A micro motor's plain 1 mm shaft stands 5.5 mm out of its front face, which is the datum, with a bearing boss 0.5 mm high at its foot. The pinion on it drives a gear of 48 teeth at a ratio of six: module 0.5, 20°, 25 mm over the tips, 22.3 mm at the root. Centres are 14.15 mm nominally and 14.02 mm at the closest. The gear's disc lies 3.3 to 4.8 mm from the datum and floats 0.25 mm each way; a wheel rim comes as near as 7.8 mm. The motor gives up to 0.11 mN·m and runs at 4,000 rpm without grease. Pushing the pinion on must load the motor's rear cap with no more than 30 N. 200,000 are made yearly.

The ratio asks for 8 teeth. So few teeth are weak at the foot, so I shift the profile by 0.3, which thickens them and brings the centres from 14.0 to the 14.15 mm given. The feet are relieved 0.07 mm each side, where the gear's tips pass.

Acetal moulds such small teeth well and runs dry. The pinion is 5.2 mm over the tips and 5 mm long. Seated, it covers 1.5 to 6.5 mm from the motor, so the gear stays inside its length as it floats, and it keeps off the boss and the wheel.

The bore is 1.08 mm and guides the shaft for 2.3 mm before three lands, 0.92 mm across, grip it over the last 1.7 mm. I estimate 25 N to push on, to be tested. A shoulder 4 mm deep sets the position, and a 0.7 mm hole beyond it lets the air out.

CAD program (FreeCAD, mm):

```python
"""Pinion. The shaft enters at z = 0, and is pushed in as far as the shoulder."""

import math
import FreeCAD as App
import Part
from FreeCAD import Vector

LEAD_IN = 0.3  # at the mouth of the bore
LAND_COUNT = 3
PINION_BORE, PINION_GRIP, PINION_LAND_W, PINION_LAND_L = 1.08, 0.92, 0.2, 1.7  # 25 N, which the motor's end cap bears
MODULE, PRESSURE_ANGLE = 0.5, 20
ROOT_ROUND = 0.16  # height of the round bottom between two teeth
UNDERCUT = 0.07  # each side of a tooth's foot inside the base circle, where the gear's tips pass
PINION_TEETH, PINION_SHIFT, PINION_TIP_D, PINION_L = 8, 0.3, 5.2, 5
PINION_ROOT_D, PINION_THINNING = 2.7, 0.05
PINION_GAP = 1.5  # from the motor's front face
PINION_VENT_D = 0.7  # beyond the shoulder that stops the motor's shaft
SHAFT_OUT = 5.5
PINION_SEAT = SHAFT_OUT - PINION_GAP


def polar(radius, degrees):
    return Vector(radius * math.cos(math.radians(degrees)), radius * math.sin(math.radians(degrees)), 0)


def push_bore(d, grip, land_w, length, guide):
    """The room of a push-fit bore from z = 0, with a lead-in at its first end. Its lands rise after a plain guide."""
    bore = Part.makeCylinder(d / 2, length)
    for k in range(LAND_COUNT):
        land = Part.makeBox(grip / 2, land_w, length, Vector(d / 2 - grip / 4, -land_w / 2, 0))
        land.rotate(Vector(0, 0, 0), Vector(0, 0, 1), k * 360 / LAND_COUNT)
        bore = bore.cut(land)
    bore = bore.fuse(Part.makeCylinder(grip / 2, length)).removeSplitter()
    profile = Part.makePolygon([
        Vector(0, 0, 0), Vector(d / 2 + LEAD_IN, 0, 0), Vector(d / 2, 0, LEAD_IN),
        Vector(d / 2, 0, guide), Vector(0, 0, guide + d / 2), Vector(0, 0, 0),
    ])
    mouth = Part.Face(profile).revolve(Vector(0, 0, 0), Vector(0, 0, 1), 360)
    return bore.fuse(mouth).removeSplitter()


def involute_teeth(teeth, shift, tip_d, root_d, thinning):
    """A spur gear's outline, with a tooth on the +x axis."""
    angle = math.radians(PRESSURE_ANGLE)
    pitch_r = MODULE * teeth / 2
    base_r, root_r, tip_r = pitch_r * math.cos(angle), root_d / 2, tip_d / 2
    thickness = MODULE * (math.pi / 2 + 2 * shift * math.tan(angle)) - thinning

    def half_tooth(r):
        roll = math.acos(min(base_r / r, 1))
        return math.degrees(thickness / (2 * pitch_r) + math.tan(angle) - angle - math.tan(roll) + roll)

    foot_r = root_r + ROOT_ROUND
    half_foot = half_tooth(foot_r) - (math.degrees(UNDERCUT / foot_r) if foot_r < base_r else 0)
    start_r = max(base_r, foot_r)
    radii = [start_r + (tip_r - start_r) * (k / 4) ** 1.5 for k in range(5)]

    def flank(at, side):
        """One side of a tooth, from its foot to its tip."""
        edges = []
        if foot_r < base_r:
            foot = Part.LineSegment(polar(foot_r, at + side * half_foot), polar(base_r, at + side * half_tooth(base_r)))
            edges.append(foot.toShape())
        curve = Part.BSplineCurve()
        curve.interpolate([polar(r, at + side * half_tooth(r)) for r in radii])
        edges.append(curve.toShape())
        return edges

    outline = []
    for k in range(teeth):
        at, step = k * 360 / teeth, 360 / teeth
        tip = Part.Arc(*[polar(tip_r, at + side * half_tooth(tip_r)) for side in (-1, 0, 1)])
        root = Part.Arc(polar(foot_r, at + half_foot), polar(root_r, at + step / 2), polar(foot_r, at + step - half_foot))
        outline += flank(at, -1) + [tip.toShape()] + flank(at, 1)[::-1] + [root.toShape()]
    return Part.Face(Part.Wire(outline))


teeth = involute_teeth(PINION_TEETH, PINION_SHIFT, PINION_TIP_D, PINION_ROOT_D, PINION_THINNING)
bore = push_bore(PINION_BORE, PINION_GRIP, PINION_LAND_W, PINION_SEAT, PINION_SEAT - PINION_LAND_L)
pinion = teeth.extrude(Vector(0, 0, PINION_L))
pinion = pinion.cut(bore)
pinion = pinion.cut(Part.makeCylinder(PINION_VENT_D / 2, PINION_L))

result = pinion.removeSplitter()
Part.show(result)
```
